- The hand grip round a steel M6 insert, used to tighten a bracket on a raceway without tools.
- Datum: the insert's seat on the bracket, heights along the screw's axis.
- Insert: flange 14 mm across from 0 to 1.5; groove 8.5 mm across from 1.5 to 2.5; hexagon 10 mm across flats from 2.5 to 6.
- The grip must turn with the insert and stay on it. Clamping force passes through the flange alone.
- The screw's tip has a 7.5 mm head, which stands up to 13.1 mm high and must move freely along the axis.
- Usual torque 1 N m, 2 N m from a strong hand.
- Nothing else stands within 13 mm of the axis.
- 0 to 50 °C, self-extinguishing, yellow.
- 20,000 a year, two per kit.

Moulding yellow PVC straight over the insert needs no separate fixing. The plastic grips the hexagon for torque and fills the groove, which keeps the knob from pulling off. The hub starts above the flange, so the steel seat stays bare. At 18 mm across it leaves about 3 mm of plastic round the hexagon's corners. An 8.5 mm bore clears the screw's 7.5 mm tip.

Two ears span 24 mm and stand 9.5 mm above the hub. They are 5.5 mm thick, with 1.5 mm radii at their roots. At 2 N m each takes 2,000 / 16.5 = 121 N. Pressed at half height, that gives about 25 MPa at the root. Pressed at the very tips it doubles, which is close to what PVC bears, so that case is to be tested.

Hub and ears have 1° of draft and leave a two-part mould along the screw's axis.

CAD program (FreeCAD, mm):

```python
"""Twist nut."""

import math

import FreeCAD as App
import Part
from FreeCAD import Vector

DRAFT = 0.5
NUT_AF, NUT_H, FLANGE_T = 10, 6, 1.5  # a flanged insert M6, moulded into the hub
ANCHOR_L = 1  # its groove
HUB_D, HUB_H, HUB_BORE = 18, 7.5, 8.5
KNOB_SPAN, KNOB_H, EAR_L, EAR_T, EAR_ROOT_R = 24, 17, 7.5, 5.5, 1.5

Z_AXIS = Vector(0, 0, 1)

# The hexagon takes the knob's torque; the plastic that fills the groove under it keeps the knob on
corner_r = NUT_AF / 2 / math.cos(math.radians(30))
corners = [
    Vector(
        corner_r * math.cos(math.radians(a)),
        corner_r * math.sin(math.radians(a)),
        FLANGE_T + ANCHOR_L,
    )
    for a in range(30, 390, 60)
]
nut = Part.Face(Part.makePolygon(corners + corners[:1])).extrude(
    Vector(0, 0, NUT_H - FLANGE_T - ANCHOR_L)
)

# The steel flange stays bare and bears on the bracket, so no clamping force passes through the hub
base = Vector(0, 0, FLANGE_T)
slope = math.tan(math.radians(2 * DRAFT))
hub = Part.makeCone(HUB_D / 2, HUB_D / 2 - HUB_H * slope, HUB_H, base)

# Each ear is a tapered bar between two half cones
ear_r = EAR_T / 2
ear_top_r = ear_r - KNOB_H * slope
bar_l = EAR_L - EAR_T
bar = Part.Face(
    Part.makePolygon(
        [
            Vector(-bar_l / 2, -ear_r, 0),
            Vector(-bar_l / 2, ear_r, 0),
            Vector(-bar_l / 2, ear_top_r, KNOB_H),
            Vector(-bar_l / 2, -ear_top_r, KNOB_H),
            Vector(-bar_l / 2, -ear_r, 0),
        ]
    )
).extrude(Vector(bar_l, 0, 0))
ear_end = Part.makeCone(ear_r, ear_top_r, KNOB_H, Vector(0, 0, 0), Z_AXIS, 180)
ear_end = ear_end.rotated(Vector(0, 0, 0), Z_AXIS, -90).translated(Vector(bar_l / 2, 0, 0))
ear = bar.multiFuse([ear_end, ear_end.rotated(Vector(0, 0, 0), Z_AXIS, 180)]).removeSplitter()
ear_x = (KNOB_SPAN - EAR_L) / 2
ears = [ear.translated(base + Vector(x, 0, 0)) for x in (-ear_x, ear_x)]
knob = hub.multiFuse(ears).removeSplitter()


def edges_at(shape, z):
    return [e for e in shape.Edges if all(abs(v.Z - z) < 1e-4 for v in e.Vertexes)]


hub_top = sorted(edges_at(knob, FLANGE_T + HUB_H), key=lambda e: e.Length)
knob = knob.makeFillet(EAR_ROOT_R, hub_top[:-2])  # the ears' roots
knob = knob.makeFillet(EAR_T / 4, edges_at(knob, FLANGE_T + KNOB_H))

bore = Part.makeCylinder(HUB_BORE / 2, KNOB_H + FLANGE_T)
result = knob.cut(nut).cut(bore).removeSplitter()
Part.show(result)
```
